A chemical pump has four check valves, each a loose ball that drops onto a ring. This is the ring.

- Ball: PTFE, 28.575 mm diameter, resting on the upper edge
- Pocket over or round the ring: 36.6 mm diameter, 8.1 mm deep, with a 1 mm chamfer at its mouth
- Two of the four rings stand loose on a flat floor while the pocket is lowered over them, out of sight; they may be off centre by 0.9 mm
- The ring must be free to centre itself on the ball
- Flow: bore of a 1 in tube, 22 mm
- Back pressure on the closed ball: up to 7 bar cold, 2 bar at 100 °C
- Hot acids including HF, 5 to 100 °C
- 1,200 a year

A closed ball presses on the seat with 0.7 x π/4 x 22² = 266 N, little enough for PTFE, which also stands the acids. The ring is turned, with bore and seating edge cut in one chucking so that they run true.

At 36 mm across it has 0.3 mm of play all round in its pocket, and at 8 mm high at least 0.1 mm above. It can therefore shift until it sits square under the ball.

The bore is the tube's 22 mm. A 0.5 mm chamfer breaks the upper edge, and the ball rests on the chamfer's lower rim.

The top 3 mm taper inward by 1.2 mm. Together with the pocket's chamfer and the side play this catches 2.5 mm of offset, well over the 0.9 mm expected.

CAD program (CadQuery, mm):

```python
"""Seat ring."""

import cadquery as cq

FLOW_D = 22  # bore of a 1 in tube
SEAT_D, SEAT_H, SEAT_CHAMFER, SEAT_LEAD, SEAT_LEAD_H = 36, 8, 0.5, 1.2, 3

result = (
    cq.Workplane("XZ")
    .moveTo(FLOW_D / 2, 0)
    .lineTo(SEAT_D / 2, 0)
    .lineTo(SEAT_D / 2, SEAT_H - SEAT_LEAD_H)
    .lineTo(SEAT_D / 2 - SEAT_LEAD, SEAT_H)  # leads it into the pocket
    .lineTo(FLOW_D / 2 + SEAT_CHAMFER, SEAT_H)
    .lineTo(FLOW_D / 2, SEAT_H - SEAT_CHAMFER)
    .close()
    .revolve(360, (0, 0), (0, 1))
)
```
